A small robotic mower slips on wet slopes unless its two drive wheels bite. Design the running surface that goes round the wheel's rim.

The rim is glass-filled nylon, 41 mm wide, 160 mm in diameter at its inner edge and 159 mm at its outer edge. The rolling diameter is 200 mm, because gearing and speed are set for it. The wheel arch allows up to 46 mm of width.

Each wheel carries about 40 N and pushes with up to 50 N at the ground, in both directions. It turns at 56 rpm on turf, paving edges and gravel, in sun and rain, and must never creep round the rim. It should throw off clippings and not cut the lawn. We build 40,000 wheels a year.

Grip has to come from something that sinks into turf yet is soft on the lawn. That points to tall elastomer lugs. I mould TPE straight over the finished rim, in a grade made to bond to nylon, since common grades don't stick to it. The bond then covers the whole width and nothing can creep.

A base ring about 5.5 mm thick carries the lugs, which rise 14.5 mm to the 200 mm diameter. Each is about 8 mm thick at the root and 5 mm at the tip. If one lug takes all 50 N at its tip, the root, 7.7 mm thick on average, sees 50 × 14.5 / (21.5 × 7.7² / 6) = 3.4 MPa; it bends and recovers.

There are 26 lugs in each half of the 43 mm width, one row shifted by half a pitch. The wheel thus meets a lug every 12 mm and runs more evenly. The rows meet at the middle, so each mould half forms one row and draws straight off. About 19 mm between tips lets clippings fall out. The crown drops toward both edges, which spares the turf when the mower turns.

CAD program (CadQuery, mm):

```python
"""Tread."""

import cadquery as cq

WHEEL_D = 200
WHEEL_W = 43
RIM_R = 80
TREAD_R = 85.5
LUGS = 26

WHEEL_HALF = WHEEL_W / 2 - 1

r, half, pitch = WHEEL_D / 2, WHEEL_W / 2, 360 / LUGS
crown = (
    cq.Workplane("XZ")
    .polyline([(0, 0), (r, 0), (r - 0.3, 14), (r - 6, half), (0, half)])
    .close()
    .revolve(360, (0, 0), (0, 1))
)
lug = (
    cq.Workplane("XY")
    .polyline([(TREAD_R - 2, -4.3), (r + 1, -2.3), (r + 1, 2.3), (TREAD_R - 2, 4.3)])
    .close()
    .extrude(half, taper=1.2)
    .intersect(crown)
)
lower_lug = lug.rotate((0, 0, 0), (1, 0, 0), 180)

upper_lugs = (
    cq.Workplane("XY")
    .polarArray(0, 0, 360, LUGS)
    .eachpoint(lambda loc: lug.val().moved(loc))
)
lower_lugs = (
    cq.Workplane("XY")
    .polarArray(0, pitch / 2, 360, LUGS)
    .eachpoint(lambda loc: lower_lug.val().moved(loc))
)

tread = (
    cq.Workplane("XZ")
    .polyline([
        (RIM_R, -WHEEL_HALF),
        (RIM_R, -half),
        (TREAD_R - 0.4, -half),
        (TREAD_R, 0),
        (TREAD_R - 0.4, half),
        (RIM_R - 0.5, half),
        (RIM_R - 0.5, WHEEL_HALF),
    ])
    .close()
    .revolve(360, (0, 0), (0, 1))
    .union(upper_lugs)
    .union(lower_lugs)
)

result = tread
```
